A springy wire runs along the top of a rover's jointed tail and opens its hinges. Small guides hold it at its height. This is one of them.

- Wire: 1.2 mm across, superelastic, its axis 5 mm above the mounting face.
- Seat: a pocket of 9.4 x 5.4 mm, 1.5 mm deep, with the short side along the wire. One guide in three sits on the tail's root, where the pocket is 1.9 mm deep and the bore's axis so lies 4.6 mm above the face.
- The wire slides up to 25 mm through the guide as the tail folds, and slants in it by a changing angle. It must not be kinked or scratched by an edge.
- It presses on the guide with up to 8 N, upward or downward.
- Dry sand gets in and must get out again.
- Nine are needed a year.

A plain close bore would pinch the slanting wire at both ends and trap sand. This bore is flared instead: 2.2 mm at the throat and 3.6 mm at both mouths, on an arc of 4.8 mm radius. The wire touches one rounded place and can slant by about 24° before it bears on both sides, still short of the edges. With 1 mm of play at the throat, sand falls through.

The guide is printed solid in PETG with the bore upright, so the layers form closed rings round the wire and the throat comes out round.

The lug has a round top of 2.7 mm radius, which leaves a wall of 1.6 mm at the throat and 0.9 mm at the mouths. It widens toward a foot of 9 x 5 mm. The foot sinks 1.5 mm into the pocket with 0.2 mm of room all round for adhesive, and stands 1.4 mm above it. On the tail's root it sinks 1.9 mm and stands 1 mm above.

The model, in build123d:

```python
"""Wire guide."""

from build123d import *

GUIDE_W = 9
GUIDE_L = 5
GUIDE_FOOT = 1.4
GUIDE_R = 2.7
GUIDE_H = 5
GUIDE_SINK = 1.5
GUIDE_THROAT, GUIDE_MOUTH = 2.2, 3.6  # the wire tilts freely on the throat, and sand falls through


def guide_section(height):
    """A foot, sunk partly below z = 0, and a round-topped lug."""
    with BuildSketch(Plane.XZ) as section:
        with Locations((0, -GUIDE_SINK)):
            Rectangle(GUIDE_W, GUIDE_SINK + GUIDE_FOOT, align=(Align.CENTER, Align.MIN))
        Polygon((-GUIDE_R - 1, 0), (GUIDE_R + 1, 0), (GUIDE_R, height), (-GUIDE_R, height), align=None)
        with Locations((0, height)):
            Circle(GUIDE_R)
    return section.sketch


half, mouth = GUIDE_L / 2, GUIDE_MOUTH / 2
with BuildPart() as guide:
    extrude(guide_section(GUIDE_H), half, both=True)
    with BuildSketch(Plane.XY.offset(GUIDE_H)):
        with BuildLine():
            ThreePointArc((mouth, -half), (GUIDE_THROAT / 2, 0), (mouth, half))
            Polyline((mouth, half), (0, half), (0, -half), (mouth, -half))
        make_face()
    revolve(axis=Axis((0, 0, GUIDE_H), (0, 1, 0)), mode=Mode.SUBTRACT)

result = guide.part
```
